A bronze worm wheel drives this pinion, and the pinion drives an output gear at half its speed. Both turn together on a fixed 4 mm pin, in two bushes 5.5 mm across and 4 long. Heights are from the wheel's top face. The wheel is 5 mm thick, with a 9 mm bore and a keyway 2 wide that reaches 5.4 mm from the axis. The output gear has 36 teeth of module 0.8 at 20 degrees, 21.6 mm away. They are 4.5 wide and run between +4.3 and +9.3. Thrust shims lie at −5.3 and +9.6. The torque reaches 1.45 N m when the output is blocked. Make 20,000 a year, for life in grease.

The ratio gives 18 teeth. They run from the wheel's face up to 9.4 mm, because the mating gear's teeth can rise to 9.3 mm. That leaves 0.2 mm of end play under the upper shim.

Below the teeth a hub of 8.95 mm carries the wheel, whose face stops against the ends of the teeth. The hub is 5.3 mm long, so it runs on the lower shim and the bronze doesn't. A press fit of the wheel would squeeze the bore that holds the bushes. I leave 0.05 mm for retaining compound and let a key carry the torque. The key is part of the hub: 1,450/4.8 = 300 N on 0.8 × 5 mm is 75 MPa on the bronze.

Teeth, hub and key press in one stroke from steel powder. The teeth are hardened, since 201 N on a width of 4.5 mm bends them at 180 MPa. The bore is ground for the bushes.

The model, in CadQuery:

```python
"""Pinion."""

import math
import cadquery as cq

LEAD_IN = 0.3
RUN = 0.03
MODULE, PRESSURE_ANGLE, BACKLASH = 0.8, 20, 0.05  # thinning of each tooth
PINION_TEETH = 18
PINION_W = 9.4
PINION_HUB_D = 9
PINION_HUB_L = 5.3
PINION_BORE = 5.5
WHEEL_BOND = 0.05  # play of the keyed wheel on its hub, filled with retaining compound, so that the bore for the bushes keeps its size
KEY_W = 2
KEY_R = 5.2
PIN_D = 4
WORM_LEAD = math.pi * MODULE


def gear_outline(teeth):
    """Involute teeth, one of them on +x."""
    pitch_r = MODULE * teeth / 2
    base_r, tip_r, root_r = pitch_r * math.cos(math.radians(PRESSURE_ANGLE)), pitch_r + MODULE, pitch_r - 1.25 * MODULE

    def involute(r):
        angle = math.acos(min(base_r / r, 1))
        return math.tan(angle) - angle

    def at(r, middle, side):
        angle = middle + side * ((WORM_LEAD / 2 - BACKLASH) / (2 * pitch_r) + involute(pitch_r) - involute(r))
        return r * math.cos(angle), r * math.sin(angle)

    start_r = max(base_r, root_r)
    radii = [start_r + (tip_r - start_r) * share for share in (0, 0.1, 0.3, 0.6, 1)]
    step = 2 * math.pi / teeth
    outline = cq.Workplane("XY").moveTo(*at(root_r, 0, -1))
    for middle in (k * step for k in range(teeth)):
        if start_r > root_r:
            outline = outline.lineTo(*at(start_r, middle, -1))
        outline = (
            outline.spline([at(r, middle, -1) for r in radii[1:]], includeCurrent=True)
            .threePointArc(at(tip_r, middle, 0), at(tip_r, middle, 1))
            .spline([at(r, middle, 1) for r in reversed(radii[:-1])], includeCurrent=True)
        )
        if start_r > root_r:
            outline = outline.lineTo(*at(root_r, middle, 1))
        outline = outline.threePointArc(at(root_r, middle + step / 2, 0), at(root_r, middle + step, -1))
    return outline.close()


def pinion_hub():
    key = cq.Workplane("XY", origin=(0, 0, -PINION_HUB_L)).box(
        KEY_R, KEY_W - RUN, PINION_HUB_L, centered=(False, True, False)
    )
    return cq.Workplane("XY").circle((PINION_HUB_D - WHEEL_BOND) / 2).extrude(-PINION_HUB_L).union(key)


pinion = (
    gear_outline(PINION_TEETH)
    .extrude(PINION_W)
    .union(pinion_hub())
    .faces(">Z")
    .workplane(origin=(0, 0, 0))
    .hole(PINION_BORE)
    .edges("%CIRCLE")
    .filter(lambda edge: edge.radius() < PIN_D)
    .chamfer(LEAD_IN)
)

result = pinion
```
